A folding rotor arm swings in this piece, which stands on the frame. One design must serve arms that fold left and arms that fold right; 1,600 a year.

Datum: the fold pin's axis is z, the open arm points along +x, and it folds toward +y by 118°. Sizes in mm.
- Arm root: 60 high with a 1.5 spacer above and below, 21 radius round the pin. Its heel has a flat at x 0, beyond y −32, that needs a stop.
- Pin: 14 diameter, 110 long under its head.
- Frame face at x −84: four M8 at y ±21, z ±21; two dowels of 6 diameter at y 0, z ±27; a 40 cable way in the middle.
- Latch: a 10 cross pin, 29.6 long, at (−48, −53). Its stud, 8 across flats with M5 ends, runs toward +x and pulls 1.6 kN; as the arm folds, it first swings to 14° from +x toward −y, then back and over to 29° toward +y.
- Load: 590 N along z, up or down, 820 out on the arm.
- Outdoors, with spray and grit.

The pin's bore, the stop and the base decide where a rotor 820 mm away stands, so they are cut from one block. I mill it from 6061-T6 and anodise it.

Two cheeks stand 63.3 mm apart, which leaves 0.3 mm over root and spacers. The moment is 590 × 0.82 = 484 N·m. With 72 mm between the cheeks' middles, each takes 6.7 kN, or about 12 MPa in its 8.35 mm plate. Round the pin, knuckles thicken them to 23 mm for a long bearing. The plates bend too. The pin's force acts up to 7.5 mm outside the plate's middle, which gives 50 N·m, and one cheek alone takes the 590 N, 66 mm from the base, which gives 39 N·m. In a bare plate 74 mm wide, without the wall's help, that makes about 115 MPa in all; 6061-T6 yields at about 275.

The +y side is open for the swing. On the other side a 10 mm wall stiffens the cheeks, and its end at x 0 is the arm's stop. An ear on that wall holds the cross pin. The stud's slot, 6.2 mm high and then 11, runs right through ear and wall from x −59 to the stop, so that the stud can swing. Only the base and the wall's first 7 mm tie the cheeks together.

The base is 18 mm thick under the M8 heads. But for the lead-in chamfers of its bores, it is symmetrical about z 0, so the same piece turned over serves the other hand.

The model, in CadQuery:

```python
"""Fork."""

import cadquery as cq

SIDES = (1, -1)
CLEAR = {3: 3.4, 4: 4.5, 5: 5.5, 6: 6.6, 8: 9.0}
LEAD_IN = 0.5
PIN_D = 14
SPACER_T = 1.5
ROOT_H = 60
FORK_BASE, FORK_MOUTH, FORK_H, KNUCKLE_H, KNUCKLE_R = -84, -66, 80, 110, 19
CHEEK_R = 22
FORK_GAP = ROOT_H + 2 * SPACER_T + 0.3
FORK_INNER, FORK_WALL, FORK_OUTER, FORK_WAY, MOUTH_R = 32, -32, -42, 40, 10.5
FORK_BOLTS = [(a * 21, b * 21) for a in SIDES for b in SIDES]
FORK_DOWELS = [(0, 27), (0, -27)]
DOWEL_D = 6
ANCHOR = (-48, -53)
CROSS_PIN_D, CROSS_PIN_L, EAR_R = 10, 29.6, 10
STUD_SLOT = 6.2
HEX_SLOT = 11


def both(half):
    """An outline from its right half."""
    return [*half, *[(-x, y, r) for x, y, r in reversed(half)]]


def plate(corners, height):
    """A plate through corners (x, y, radius), centred on z = 0."""
    body = (
        cq.Workplane("XY", origin=(0, 0, -height / 2))
        .polyline([(x, y) for x, y, _ in corners])
        .close()
        .extrude(height)
    )
    for x, y, r in corners:
        if r:
            body = body.edges("|Z").edges(cq.selectors.NearestToPointSelector((x, y, 0))).fillet(r)
    return body


def drill(body, face, spots, d, depth):
    """Holes into a face of the body."""
    return body.copyWorkplane(face).pushPoints(spots).hole(d, depth)


def ream(body, face, spots, d, depth):
    """Holes that take a pin, with a lead-in."""
    return body.copyWorkplane(face).pushPoints(spots).cskHole(d, d + 2 * LEAD_IN, 90, depth)


def top(z):
    return cq.Workplane("XY", origin=(0, 0, z))


FORK_PLAN = [(FORK_BASE, FORK_OUTER, 0), (3, FORK_OUTER, 3), (CHEEK_R, -16, 20), (CHEEK_R, 19, 20), (-52, FORK_INNER, 30), (FORK_BASE, FORK_INNER, 0)]
FORK_EAR = [(ANCHOR[0] + x, y, r) for x, y, r in both([(32, FORK_WALL, 0), (32, FORK_OUTER, 0), (23, FORK_OUTER, MOUTH_R), (8, ANCHOR[1] - EAR_R, EAR_R)])]
FORK_SLOTS = [(ANCHOR[0] - 11, STUD_SLOT), (ANCHOR[0] + 9, HEX_SLOT)]
DOWEL_SLIP = DOWEL_D + 0.03
FORK_FOOT = cq.Workplane(cq.Plane(origin=(FORK_BASE, 0, 0), xDir=(0, 1, 0), normal=(-1, 0, 0)))

knuckle = top(-KNUCKLE_H / 2).circle(KNUCKLE_R).extrude(KNUCKLE_H)
pocket = (
    cq.Workplane("YZ", origin=(FORK_MOUTH, FORK_WALL + 60, 0))
    .rect(120, FORK_GAP)
    .extrude(100)
    .edges("|X")
    .fillet(MOUTH_R)
)

fork = plate(FORK_PLAN, FORK_H).union(knuckle).union(plate(FORK_EAR, CROSS_PIN_L)).cut(pocket)
# the wall's end is the stop of the open arm
fork = fork.cut(cq.Workplane("XY").box(40, 40, FORK_GAP).translate((20, FORK_WALL, 0)))
for start, width in FORK_SLOTS:
    fork = fork.cut(
        cq.Workplane("XZ", origin=(start + 40, FORK_WALL + 1, 0)).slot2D(80, width).extrude(40)
    )
fork = ream(fork, top(KNUCKLE_H / 2), [(0, 0)], PIN_D, KNUCKLE_H)
fork = ream(fork, top(CROSS_PIN_L / 2), [ANCHOR], CROSS_PIN_D, CROSS_PIN_L)
fork = drill(fork, FORK_FOOT, [(0, 0)], FORK_WAY, FORK_MOUTH - FORK_BASE)
fork = drill(fork, FORK_FOOT, FORK_BOLTS, CLEAR[8], FORK_MOUTH - FORK_BASE)
fork = ream(fork, FORK_FOOT, FORK_DOWELS, DOWEL_SLIP, FORK_MOUTH - FORK_BASE)

result = fork
```
